Two insulating rotor drums on one axis must turn as one, and this piece joins them inside a switch that can be warm and damp. Taking the midpoint between the drums as datum, each drum's end face is 4 mm away and has a cross-shaped socket 7 mm deep. At its bottom the cross is 21 mm over the tips, with one pair of arms 9 mm wide and the other 7 mm, round a core 15 mm across flats set at 45°; it opens outward at 0.7° a side. A loose steel pin, 2.5 mm in diameter, lies along the axis in each drum and ends level with the socket's bottom, 11 mm from the datum; it must not creep out. The two pins are live, with up to 690 V between them, so the piece must insulate and resist flame. The worst torque is 24.7 Nm, the drums must only fit in step, and 60,000 pieces are needed a year.

Torque with insulation and flame resistance points to glass-filled V0 polyamide, injection moulded with the parting at mid-length. Both halves taper at 0.7° like the sockets, so the flanks keep 0.05 mm of play along their whole depth.

Polyamide swells in damp. Only the flanks therefore fit closely; the arm tips and core flats stand 0.15 mm clear. The 9 and 7 mm arms copy the sockets and prevent assembly a quarter turn out.

The piece is 21.4 mm long, which leaves 0.3 mm before each pin and keeps it in.

Two half-round hollows in each end, within 9.4 mm, avoid a thick core. The 3 mm web between them stands in front of the pin. Counting only a 14.9 mm round with a 9.5 mm bore, 24.7 Nm gives about 45 MPa of shear.

The model, in build123d:

```python
"""Coupler."""

from math import radians, tan
from build123d import *

DRAFT, FIT, PLAY, FLOAT = 0.7, 0.05, 0.1, 0.3
PITCH = 40
SHAFT_D = 21
ARM = 7
CROSS_CORE = 15
CROSS_ROOT = 1.5
KEY_ARM = 9
LEAD = 0.5
PIN_L = 18
CORING_D = 9.4
ARM_CORING = 17.4
SKIN = 3


def cross(play=0, arm=ARM, relief=0):
    """The coupler's section. With KEY_ARM one pair of arms is wider, so that the drums go together in step only."""
    with BuildSketch() as s:
        Rectangle(2 * SHAFT_D, arm + 2 * play)
        Rectangle(ARM + 2 * play, 2 * SHAFT_D)
        Rectangle(CROSS_CORE + 2 * (play - relief), CROSS_CORE + 2 * (play - relief), rotation=45)
        fillet([v for v in s.vertices() if Vector(v).length < SHAFT_D], CROSS_ROOT)
        Circle(SHAFT_D / 2 + play - relief, mode=Mode.INTERSECT)
    return s.sketch


def drafted(sketch, z0, z1, mode=Mode.ADD, angle=DRAFT):
    """Extrudes a sketch from z0 to z1 in the open part: a boss narrows on the way, a pocket widens."""
    for face in sketch.faces():
        prism = Solid.extrude(Pos(0, 0, z0) * face, (0, 0, z1 - z0))
        sides = [f for f in prism.faces() if abs(f.normal_at().Z) < 0.5]
        add(prism.draft(sides, Plane((0, 0, z0), z_dir=(0, 0, z1 - z0)), -angle if mode == Mode.SUBTRACT else angle), mode=mode)


TAPER = tan(radians(DRAFT))


def plug(root, tip):
    """Enters a drum's socket and shuts its pin in. Its tips and flats are relieved, which leaves it room to swell."""
    with BuildPart() as p:
        drafted(cross((abs(tip - root) + FLOAT) * TAPER - FIT, KEY_ARM, relief=PLAY), root, tip)
        chamfer(p.faces().sort_by_distance((0, 0, tip))[0].edges(), LEAD)
    return p.part


def coring(arms=False):
    """Two half-round hollows; the web between them stands before the drum's pin. The slots that arms=True gives are not used here."""
    with BuildSketch() as s:
        if arms:
            RectangleRounded(ARM_CORING, SKIN, LEAD)
            SlotOverall(ARM_CORING, SKIN - 1, rotation=90)
            Circle(CORING_D / 2 - LEAD, mode=Mode.SUBTRACT)
        else:
            Circle(CORING_D / 2)
            Rectangle(SHAFT_D, SKIN, rotation=45, mode=Mode.SUBTRACT)
    return s.sketch


tip = (PITCH - PIN_L) / 2 - FLOAT
with BuildPart() as p:
    add(plug(0, tip))
    drafted(coring(), SKIN / 2, tip, Mode.SUBTRACT)
    mirror(about=Plane.XY)

result = p.part
```
